In the elbow of a painting robot, each of three wrist motors sits too far from its drive shaft for their two gears to meet. One wheel between them has to pass the motion on at equal speed.

- Both gears have 24 teeth of module 2, 20°, 13 mm wide. Each is 72 mm from this wheel's axis.
- It turns on a bearing of 15 × 32 × 13 mm, centred on the same plane as the teeth. The pin has a 19 mm shoulder on one side.
- From that plane, a neighbouring wheel passes at 9.5 mm on the shoulder side, and a wall stands at 9 mm on the other. The pocket is 106 mm across.
- Torque at the small gears peaks at 55 N·m and reverses. Play must be small. It runs in grease.
- 600 a year.

With 24 teeth at a distance of 72 mm, this wheel must have 48, so its tip diameter is 100 mm and it clears the pocket by 3 mm.

A tooth carries 55 / 0.024 = 2,290 N in both directions, on flanks that mustn't wear, as wear becomes play. So it is 16MnCr5, turned, hobbed and case-hardened, with the bore and flanks ground. Each tooth is thinned by only 0.015 mm.

The bearing is as wide as the teeth and sits right under them. Its seat is 31.98 mm, a press fit. To give the outer ring a stop without narrowing the seat, a 40 mm collar stands 2 mm out on the shoulder side, with a 28 mm opening that clears the pin's 19 mm shoulder. The collar ends 8.5 mm from the middle plane, 1 mm short of the neighbouring wheel.

The model, in CadQuery:

```python
"""Idler."""

import math
import cadquery as cq

WRIST_PLAY = 0.015  # off each tooth of the wrist's trains: 0.05, 0.10 and 0.15 degrees at axes 4, 5 and 6
BEARING_SEAT = 31.98

# Involute teeth of 20 degrees from z0 to z1, one tooth on +X
module, teeth = 2, 48
z0, z1 = -6.5, 6.5
pitch_r = module * teeth / 2
tip_r = pitch_r + module

boss_r, boss_top = 40 / 2, z1 + 2
seat_r, bore_r = BEARING_SEAT / 2, 28 / 2
c = 0.4  # lead-in chamfer


def half_tooth(r, pitch_r, thickness):
    """Half the angle that an involute tooth takes at radius r."""
    involute = lambda a: math.tan(a) - a
    base = pitch_r * math.cos(math.radians(20))
    return thickness / 2 / pitch_r + involute(math.radians(20)) - involute(math.acos(base / r))


def spot(r, a):
    return (r * math.cos(a), r * math.sin(a))


# Half the section (r, z) of the turned blank
blank = (
    cq.Workplane("XZ")
    .polyline([
        (seat_r + c, z0),
        (tip_r - c, z0),
        (tip_r, z0 + c),
        (tip_r, z1 - c),
        (tip_r - c, z1),
        (boss_r, z1),
        (boss_r, boss_top - c),
        (boss_r - c, boss_top),
        (bore_r + c, boss_top),
        (bore_r, boss_top - c),
        (bore_r, z1 + c),
        (bore_r + c, z1),
        (seat_r, z1),
        (seat_r, z0 + c),
    ])
    .close()
    .revolve(360, (0, 0, 0), (0, 1, 0))
)

# The gaps: a disc with the outline of the spur gear left out
low, high = pitch_r - 1.25 * module, tip_r + 0.01
mid = 0.6 * low + 0.4 * high
thickness = math.pi * module / 2 - WRIST_PLAY
a_low, a_mid, a_high = (half_tooth(r, pitch_r, thickness) for r in (low, mid, high))
step = math.tau / teeth

gaps = cq.Workplane("XY", origin=(0, 0, z0)).circle(tip_r + 1).moveTo(*spot(low, -a_low))
for k in range(teeth):
    a = k * step
    if k > 0:
        gaps = gaps.lineTo(*spot(low, a - a_low))
    gaps = (
        gaps.threePointArc(spot(mid, a - a_mid), spot(high, a - a_high))
        .lineTo(*spot(high, a + a_high))
        .threePointArc(spot(mid, a + a_mid), spot(low, a + a_low))
    )
gaps = gaps.close().extrude(z1 - z0)

result = blank.cut(gaps)
```
